All wiring of the sample positioning stage in a vacuum chamber passes through one removable plate under a port. The plate must seal to the port and carry three hermetic 37-pin connectors.

- Port flange: flat face, 148 mm bore, 204 mm outside, eight M5 threads on a 188 mm circle, the first at 22.5°.
- Connectors: fitted from the air side, side by side. Each has a shell 14 × 72 mm and 10 mm long, with corners of 3.5 mm radius, and a flange 26 × 94 mm with screw holes 42 mm to each side of its middle. Its own seal runs on a line 19.5 × 77 mm.
- Plugs seat on the vacuum side, level with the shells' ends.
- The atmosphere presses on the plate with 0.1 MPa.
- One is wanted.

The plate is a 204 mm disc of 6061, milled from flat tooling plate because both faces seal. It is 10 mm thick, so the shells end flush inside. Without windows the stress would be 1.24 · 0.1 · 80² / 10² = 8 MPa, which leaves ample margin for cutting them.

The port's O-ring lies in a groove of 160 mm inner diameter, between the flange's bore and the screws. The groove is 5 mm wide and 2.7 mm deep, which squeezes a 3.5 mm cord by 23%.

Three windows of 14.4 × 72.4 mm stand 32 mm apart. That keeps 17.6 mm of metal between them for the seals, and 6 mm between the connector flanges.

The connectors' screws lie outside their seals, so a through hole would leak. Their M3 threads are blind, 6.8 mm deep.

CAD program (OpenSCAD, mm):

```openscad
// Feedthrough plate.

$fn = 360;
eps = 0.01;

function ring(r, count, start = 0) =
    [for (k = [0 : count - 1]) let (a = start + 360 * k / count) r * [cos(a), sin(a)]];

CLEAR_M5 = 5.5;  // ISO 273, medium
PORT_FLANGE_D = 204;
PORT_SCREWS = ring(94, 8, 22.5);
FEED_T = 10;
ORING_BORE = 160;
GROOVE_W = 5;
GROOVE_DEEP = 2.7;
SOCKET_PLACES = [[-32, 0], [0, 0], [32, 0]];  // D-subminiature, shell DC, 37 pins
SOCKET_W = 14;
SOCKET_L = 72;
SOCKET_SCREW_Y = 42;

// Holes down from the level z, or up from it if the depth is negative. Threads are plain, at their major diameter.
module holes(z, spots, d, depth) {
    for (p = spots)
        translate([p[0], p[1], depth > 0 ? z - depth : z - eps])
            cylinder(d = d, h = abs(depth) + eps);
}

module rounded_rectangle(w, l, r) {
    offset(r = r)
        square([w - 2 * r, l - 2 * r], center = true);
}

SOCKET_SCREWS = [for (p = SOCKET_PLACES, way = [1, -1]) [p[0], way * SOCKET_SCREW_Y]];

difference() {
    translate([0, 0, -FEED_T])
        cylinder(d = PORT_FLANGE_D, h = FEED_T);

    // O-ring groove
    translate([0, 0, -GROOVE_DEEP])
        linear_extrude(GROOVE_DEEP + eps)
            difference() {
                circle(ORING_BORE / 2 + GROOVE_W);
                circle(ORING_BORE / 2);
            }

    // Socket openings
    translate([0, 0, -FEED_T - eps])
        linear_extrude(FEED_T + 2 * eps)
            for (p = SOCKET_PLACES)
                translate(p)
                    rounded_rectangle(SOCKET_W + 0.4, SOCKET_L + 0.4, 3.5);

    holes(0, PORT_SCREWS, CLEAR_M5, FEED_T + eps);
    holes(-FEED_T, SOCKET_SCREWS, 3, -6.8);
}
```
